Each of the two cheeks of a robot's wrist fork has an open side that needs a lid. That makes 600 lids a year, one design for both sides.

The seat is flat. Measured from the pitch axis, its outer edge is round at R 55.6, narrows to 43 either side of the centre line 58 behind, widens to 59.5 from 185 on, and ends 270.6 behind. The opening's edge runs 11.5 inside that. Eight M4 threads lie at 43 ahead (±25), and at 17 (±47), 155 (±52) and 252 behind (±53). A 1 mm rubber gasket goes between.

Pulleys up to Ø42, at the axis and 190 behind it, and a coil of leads round the axis stand up to 8.5 mm out of the opening. Stay within 25 mm of the seat, as a laser plug swings past. Expect spatter, knocks and splashes; the joint must reach IP54.

The lid must be stiff enough to press a gasket between screws up to 138 mm apart, and it takes spatter. That suits a shallow casting in aluminium A356. Sand-cast crown up on a flat core, it needs only facing, drilling and spot-facing.

The rim is about 9.5 mm wide on the seat and ends nearly flush with the cheek's edge. The crown rises to 16 mm with a 4 mm wall. With the gasket that leaves almost 13 mm inside, 4 more than the pulleys need. The outside is rounded off toward the crown, so nothing catches.

Each screw has a boss inside and a recess outside that runs out to the edge. The heads bear on 4.4 mm of metal, low in the lid. The outline is the same above and below the centre line, so one pattern serves both cheeks.

CAD program (build123d, mm):

```python
"""Cheek cover."""

import functools
import math
from typing import NamedTuple
from build123d import *

class Holes(NamedTuple):
    """A pattern of holes in a face. kind: through, blind, tap, tap through or ream; "flat" for a flat floor, "jig" if it is reamed right down. sink: a counterbore (d, depth)."""
    face: Plane
    spots: list
    d: float
    depth: float
    kind: str = "through"
    sink: tuple = (0, 0)
    fine: float = 0

    @property
    def pitch(self):
        return self.fine or PITCH[self.d]

    @property
    def drill(self):
        return round(self.d - self.pitch + 0.01, 1) if "tap" in self.kind else round(self.d - (0.2 if self.d <= 13 else 0.5) * ("ream" in self.kind), 1)

    @property
    def drill_depth(self):
        return self.depth + (3 * self.pitch if self.kind == "tap" else {"tap flat": 4, "ream": 1.5, "ream flat": 1.5}.get(self.kind, 0))


class Seat(NamedTuple):
    """Round steps (d, depth, lead-in) in a face, widest first. All that stands up to 'over' above the face goes too."""
    face: Plane
    steps: list
    over: float = 6
    spots: list = [(0, 0)]


class Flat(NamedTuple):
    """A milled face, w by h with corners r, cleared up to 'over' above it."""
    face: Plane
    w: float
    h: float
    r: float
    over: float = 6


def side(out, x=0, y=0, z=0):
    """The face through (x, y, z) that looks along 'out'. Across it lie y and z, x and z, or x and y."""
    normal = {"X": (1, 0, 0), "Y": (0, 1, 0), "Z": (0, 0, 1)}[out[1]]
    return Plane((x, y, z), (0, 1, 0) if out[1] == "X" else (1, 0, 0), Vector(normal) * (1 if out[0] == "+" else -1))


def polar(radius, angle):
    return radius * math.cos(math.radians(angle)), radius * math.sin(math.radians(angle))


def grid(w, h):
    return [(u * w / 2, v * h / 2) for u, v in ((1, 1), (-1, 1), (-1, -1), (1, -1))]


PITCH = {3: 0.5, 4: 0.7, 5: 0.8, 6: 1, 8: 1.25, 10: 1.5, 12: 1.75, 16: 2}
CLEAR = {3: 3.4, 4: 4.5, 5: 5.5, 6: 6.6, 8: 9, 10: 11, 16: 18}
ONE = [(0, 0)]
POINT = 0.3  # a 118 degree drill point, in diameters
CHEEK_R = 57
CHEEK_END = 272
CHEEK_WAIST = (65, 80, 15, 410)  # where it leaves the round, its radius, its rise in degrees, the radius that follows
COVER_H = 16
COVER_SPOTS = [(y, z * up) for y, z in (polar(50, 150), polar(50, 70), (155, 52), (252, 53)) for up in (1, -1)]
COVER_FOOT = Flat(side("-Z", 108), 400, 170, 25)
COVER_SEAT = 4.4
COVER_HOLES = Holes(side("+Z", z=COVER_SEAT + 1), COVER_SPOTS, CLEAR[4], COVER_SEAT + 1, sink=(8, 1))


def broken(points):
    """An outline of (d, z) or (d, z, chamfer) as plain (radius, z) corners."""
    corners, out = [Vector(p[0] / 2, p[1]) for p in points], []
    for k, (p, here) in enumerate(zip(points, corners)):
        ends = [corners[k - 1], corners[(k + 1) % len(corners)]]
        out += [here + (end - here).normalized() * p[2] for end in ends] if len(p) > 2 and p[2] else [here]
    return [(v.X, v.Y) for v in out]


def half_section(points, plane=Plane.XY):
    """The face that, turned about the plane's z, gives the round piece with this outline."""
    return Face(Wire.make_polygon([plane.from_local_coords((r, 0, z)) for r, z in broken(points)]))


def lathed(points, plane=Plane.XY):
    """The solid of revolution about the plane's z."""
    return Solid.revolve(half_section(points, plane), 360, Axis(plane.origin, plane.z_dir))


def outline(points, plane=Plane.XY):
    """A face from corners (u, v) or (u, v, radius)."""
    face = Face(Wire.make_polygon([(p[0], p[1], 0) for p in points]))
    for p in points:
        if len(p) > 2:
            face = face.fillet_2d(p[2], [v for v in face.vertices() if math.dist((v.X, v.Y), p[:2]) < 1e-6])
    return plane * (face if face.normal_at().Z > 0 else -face)


def plate(w, h, r, plane=Plane.XY):
    return outline([(*p, r) for p in grid(w, h)], plane)


def post(plane, d, height, draft=0, spot=(0, 0)):
    """A round boss or plug that rises from the plane and narrows by its draft."""
    top = d - 2 * abs(height) * math.tan(math.radians(draft))
    return lathed([(0, 0), (d, 0), (top, height), (0, height)], plane.shift_origin(plane.from_local_coords(spot)))


def cutter(feature):
    """What the tools take away at one spot of a feature."""
    if isinstance(feature, Flat):
        return Solid.extrude(plate(feature.w, feature.h, feature.r), (0, 0, feature.over))
    if isinstance(feature, Seat):
        points, top = [(0, feature.over)], feature.over
        for d, depth, lead in feature.steps:
            mouth = min(top, 0)
            points += [(d + 2 * lead, top)] * (top > mouth or not lead) + [(d + 2 * lead, mouth), (d, mouth - lead)] * bool(lead) + [(d, -depth)]
            top = -depth
        return lathed([*points, (0, top)])
    wide, deep = feature.sink
    points = [(0, 0), (wide, 0), (wide, -deep), (feature.d, -deep)] if wide else [(0, 0), (feature.d, 0)]
    if "through" in feature.kind:
        return lathed([*points, (feature.d, -feature.depth - 1), (0, -feature.depth - 1)])
    if "blind" not in feature.kind:
        points += [(feature.d, -feature.depth), (feature.drill, -feature.depth)]
    points += [(feature.drill, -feature.drill_depth), (0, -feature.drill_depth - POINT * feature.drill * ("flat" not in feature.kind))]
    return lathed(list(dict.fromkeys(points)))


def places(feature):
    return [feature.face.location * Pos(*spot) for spot in getattr(feature, "spots", ONE)]


def machine(*features):
    """Cuts faces, seats and holes out of the piece that is being built."""
    for feature in features:
        with Locations(*places(feature)):
            add(cutter(feature), mode=Mode.SUBTRACT)


def cheek(inset, plane, corner=12):
    """The side outline of a cheek: round at the pitch axis, waisted behind it, and full at the back."""
    u, v = polar(CHEEK_R - inset, CHEEK_WAIST[0])
    with BuildSketch() as shape:
        with BuildLine():
            lobe = ThreePointArc((u, -v), (inset - CHEEK_R, 0), (u, v))
            waist = JernArc(lobe @ 1, lobe % 1, CHEEK_WAIST[1] + inset, 90 - CHEEK_WAIST[0] + CHEEK_WAIST[2])
            swell = JernArc(waist @ 1, waist % 1, CHEEK_WAIST[3] - inset, -CHEEK_WAIST[2])
            back = Line(swell @ 1, (CHEEK_END - inset, (swell @ 1).Y))
            mirror([waist, swell, back], Plane.XZ)
            Line(back @ 1, (CHEEK_END - inset, -(swell @ 1).Y))
        make_face()
        fillet(shape.vertices().group_by(Axis.X)[-1], corner)
    return plane * shape.face()


def cheek_cover_hollow():
    """With a boss left at each screw."""
    with BuildPart() as hollow:
        loft([cheek(inset, Plane.XY.offset(z), 8) for inset, z in ((11, -2), (11.5, 6), (17, 10), (26, COVER_H - 4))], ruled=True)
        for spot in COVER_SPOTS:
            add(post(Plane.XY.offset(COVER_H), 19, -20, 2, spot), mode=Mode.SUBTRACT)
    return hollow.part


@functools.cache
def cheek_cover_casting():
    with BuildPart() as cover:
        loft([cheek(inset, Plane.XY.offset(z), 11) for inset, z in ((1.5, -2), (2, 5))], ruled=True)
        loft([cheek(inset, Plane.XY.offset(z), 11) for inset, z in ((2, 5), (5, 10.5), (12, 14.5), (24, COVER_H))])
        add(cheek_cover_hollow(), mode=Mode.SUBTRACT)
        for u, v in COVER_SPOTS:  # recesses for the heads
            with BuildSketch(Plane.XY.offset(COVER_SEAT + 0.6)):
                with Locations(Pos(u, v) * Rot(0, 0, math.degrees(math.atan2(v, u if u < CHEEK_R else 0))) * Pos(8, 0)):
                    SlotCenterToCenter(16, 10)
            extrude(amount=COVER_H, taper=-3, mode=Mode.SUBTRACT)
    return cover.part


with BuildPart() as cover:
    add(cheek_cover_casting())
    machine(COVER_FOOT, COVER_HOLES)

result = cover.part
```
